An advertising screen of about 3 kg sits on the column of a mobile display. This part joins the two. Datum: the screen's centre, in the plane of the column's front face.
- Column: 44.45 mm square aluminium tube, its corners rounded to 2 mm, upright and centred. Two M6 bolts cross it from side to side, 28 mm above and below the centre, halfway through its depth; sleeves inside keep it from being crushed.
- Screen frame: its flat back lies in the datum plane, with four M4 studs to VESA 100.
- The housing's back wall is 60 mm behind the datum plane.
- A shopper may shove the screen's side edge, 214 mm out, with 100 N.
- Dry, inside the housing. One per display, 200 a year.

The shove twists the screen round the column with 100 N × 214 mm = 21 N m. I wrap the column from behind with a U, so its walls take the twist and the bolts mainly hold it in place. Two flanges at the U's mouth carry the VESA holes and lie flat on the frame.

Bent from 1.9 mm steel, it is 128 mm tall. Across 100 mm of hole spacing the twist becomes 214 N on each flange, and half of the push itself adds 50 N to one of them, 26 mm from the wall. That is 6.8 N m on 128 × 1.9 mm, about 88 MPa, well under the yield of 235.

The U is 44.85 mm inside, 0.4 more than the tube, and the bolts draw it tight. It reaches 47 mm back, clear of the housing at 60. The stud holes are 5.2 mm for M4, because four bends lie between the flanges. Laser cutting and bending need no special tool for 200 a year.

The part in CadQuery (millimetres):

```python
"""Screen bracket."""

import cadquery as cq

SHEET = 1.9
BEND_R = 2
BRACKET_HOLE = 5.2  # for M4, with room for the bends to stray
COLUMN_W = 44.45
VESA, BRACKET, BRACKET_BOLTS = 100, (126, 128), 56  # VESA 100 pattern


def hat(inside, height, across, length, t=SHEET, r=BEND_R):
    """A hat bracket that stands on y = 0; inside and height are clear sizes."""
    wall = inside / 2
    outer_r = r + t
    half = (
        cq.Workplane("XY")
        .moveTo(0, height)
        .lineTo(wall - r, height)
        .tangentArcPoint((r, -r))
        .lineTo(wall, outer_r)
        .tangentArcPoint((outer_r, -outer_r))
        .lineTo(across / 2, 0)
        .lineTo(across / 2, t)
        .lineTo(wall + t + r, t)
        .tangentArcPoint((-r, r))
        .lineTo(wall + t, height + t - outer_r)
        .tangentArcPoint((-outer_r, outer_r))
        .lineTo(0, height + t)
        .close()
        .extrude(length / 2, both=True)
    )
    return half.mirror("YZ", union=True)


column_holes = (
    cq.Workplane("YZ", origin=(0, COLUMN_W / 2, 0))
    .pushPoints([(0, -BRACKET_BOLTS / 2), (0, BRACKET_BOLTS / 2)])
    .circle(7 / 2)
    .extrude(COLUMN_W, both=True)
)
vesa_holes = (
    cq.Workplane("XZ")
    .rarray(VESA, VESA, 2, 2)
    .circle(BRACKET_HOLE / 2)
    .extrude(COLUMN_W, both=True)
)

bracket = (
    hat(COLUMN_W + 0.4, COLUMN_W + 0.4, *BRACKET)
    .cut(column_holes)
    .cut(vesa_holes)
)

result = bracket
```
